Needed: the fixed outer guard of a screw jack, 150 a year. It keeps mortar off the screw and steadies the nut. It doesn't carry the lift. Heights are from the ledge in the jack's foot on which it stands.

- Foot: a socket of 35.2 mm bore, 30 mm deep, with two M5 set screws at 17 mm.
- Top: a plastic cap with a skirt of 35.3 mm bore seats on its end at 1,613 mm. An M3 screw's tip locks it from one side, 7 mm below the end.
- A stay plate with a 35.4 mm hole holds it at 1,595 mm.
- Inside, a bronze nut of 31.6 mm diameter travels 800 mm up from the ledge and may lean on the wall with 100 N.
- The nut carries a magnet, which switches strapped to the outside must sense at any height.
- Splashed and hosed daily.

The magnet settles the material. Ordinary steel would shunt its field, so the tube must be non-magnetic; austenitic 304 is, and it needs no coat against wet mortar. Aluminium would pass the field too, but lime and cement attack it.

A stock 35 × 1.5 tube fits the socket and cap and leaves a 32 mm bore, 0.4 mm over the nut. That is only 0.2 mm a side, which the bead inside a welded tube can fill, so the tube is bought seamless or with its inner seam removed, and a 31.8 mm plug must pass through each length. Between foot and stay it spans nearly 1,600 mm. A 100 N push at the middle makes 40 N m and about 31 MPa, and bows it about 2 mm, which the slender screw can follow.

The work is two saw cuts and one hole. That is 3.4 mm, through one wall, 7 mm below the top, for the tip of the cap's screw. The foot's set screws grip the plain outside, so nothing needs drilling there and the tube can be turned to suit the cap. They are only snugged, to 0.2 N m, with thread-locking compound: the nut comes down between them, and at that torque they press with about 200 N each and close the bore by roughly 0.08 mm, while the tightest tube that passes the plug leaves the nut 0.2 mm.

The part in build123d (millimetres):

```python
"""Jack tube."""

from build123d import *

LEFT = (-1, 0, 0)
UP = (0, 0, 1)
BASE = (Align.CENTER, Align.CENTER, Align.MIN)
HEAVY = 8
CLEAR = {3: 3.4, 4: 4.5, 5: 5.5, 6: 6.6, 8: 9, 10: 11}
DECK_Z = 200
JACK_BASE = DECK_Z + HEAVY
JACK_CASE_H = 64
JACK_FOOT_Z = JACK_BASE + JACK_CASE_H
FOOT_LEDGE = 25
JACK_TUBE_D = 35
JACK_TUBE_WALL = 1.5
JACK_TOP = 1910
JACK_BUSH_SKIRT = 14


def rod(d, length, way, *spots, mode=Mode.ADD):
    """Round stock or a boss, from each spot along way."""
    with Locations(*[Plane(spot, z_dir=way) for spot in spots]):
        Cylinder(d / 2, length, align=BASE, mode=mode)


def drill(d, depth, way, *spots):
    rod(d, depth, way, *spots, mode=Mode.SUBTRACT)


def round_tube(d, wall, length):
    rod(d, length, UP, (0, 0, 0))
    drill(d - 2 * wall, length, UP, (0, 0, 0))


length = JACK_TOP - JACK_FOOT_Z - FOOT_LEDGE
with BuildPart() as p:
    round_tube(JACK_TUBE_D, JACK_TUBE_WALL, length)
    drill(CLEAR[3], 2 * JACK_TUBE_WALL, LEFT, (JACK_TUBE_D / 2, 0, length - JACK_BUSH_SKIRT / 2))

result = p.part
```
